A cabinet door of 1 mm steel, 694 x 991 mm, is too limp on its own. Design an upright member for its inside; two go on each door, one in each half.

The clear height inside the door's flanges is 989 mm. The member must also be able to carry two push-in rubber buffers, on which a second door lands when both are open. The buffers fit a 5 mm hole in 1.2 mm sheet. They sit 300 mm above and below mid-height, on a face 20 mm behind the door's skin, and take about 10 N from a hand-moved door.

Nothing may show on the outside of the door, which is painted afterwards. Indoors; 1,200 a year.

A Z-section suits a member that needs one face on the skin and another 20 mm behind it. The buffers ask for 1.2 mm sheet, so the whole piece is 1.2 mm DC01, laser-cut and folded twice at 1.2 mm inner radius.

The foot is 15 mm wide and open to the side, so spot-weld electrodes reach it. It is welded before the door is coated. Paint alone doesn't hide weld dents, so a broad flat electrode bears on the skin's outside, and any dent left there is filled with heat-proof metal filler and sanded flush before the coat. The free face is 16 mm wide and has two 5 mm holes 600 mm apart. Both members have the holes, so one piece serves either half of the door.

Its second moment of area is about 3,660 mm⁴. Half the door's width of 1 mm skin has 347 / 12 = 29 mm⁴, so the member governs the stiffness. At 900 mm long it stops about 44 mm short of the flange at each end.

The part in CadQuery (millimetres):

```python
"""Door stiffener. A Z along y, spot-welded into the outer door; its free face, z = 0, has holes for two buffers"""

import cadquery as cq
from cadquery.selectors import NearestToPointSelector

SHEET = 1.2  # each fold's inner radius is one thickness
BUFFER_PITCH = 600
BUFFER_HOLE = 5
STIFFENER_LENGTH = 900
STIFFENER_DEPTH = 20
STIFFENER_FACE = 16
STIFFENER_FOOT = 15

half, skin = STIFFENER_FACE / 2, SHEET - STIFFENER_DEPTH
web = SHEET - half
section = [
    (half, 0),
    (-half, 0),
    (-half, skin),
    (web - STIFFENER_FOOT, skin),
    (web - STIFFENER_FOOT, -STIFFENER_DEPTH),
    (web, -STIFFENER_DEPTH),
    (web, -SHEET),
    (half, -SHEET),
]

stiffener = (
    cq.Workplane("XZ")
    .polyline(section)
    .close()
    .extrude(STIFFENER_LENGTH / 2, both=True)
    # outsides of the two folds
    .edges("|Y")
    .edges(NearestToPointSelector((-half, 0, 0)) + NearestToPointSelector((web, 0, -STIFFENER_DEPTH)))
    .fillet(2 * SHEET)
    # insides of the two folds
    .edges("|Y")
    .edges(NearestToPointSelector((web, 0, -SHEET)) + NearestToPointSelector((-half, 0, skin)))
    .fillet(SHEET)
    # buffer holes
    .copyWorkplane(cq.Workplane("XY"))
    .pushPoints([(0, -BUFFER_PITCH / 2), (0, BUFFER_PITCH / 2)])
    .hole(BUFFER_HOLE)
)

result = stiffener
```
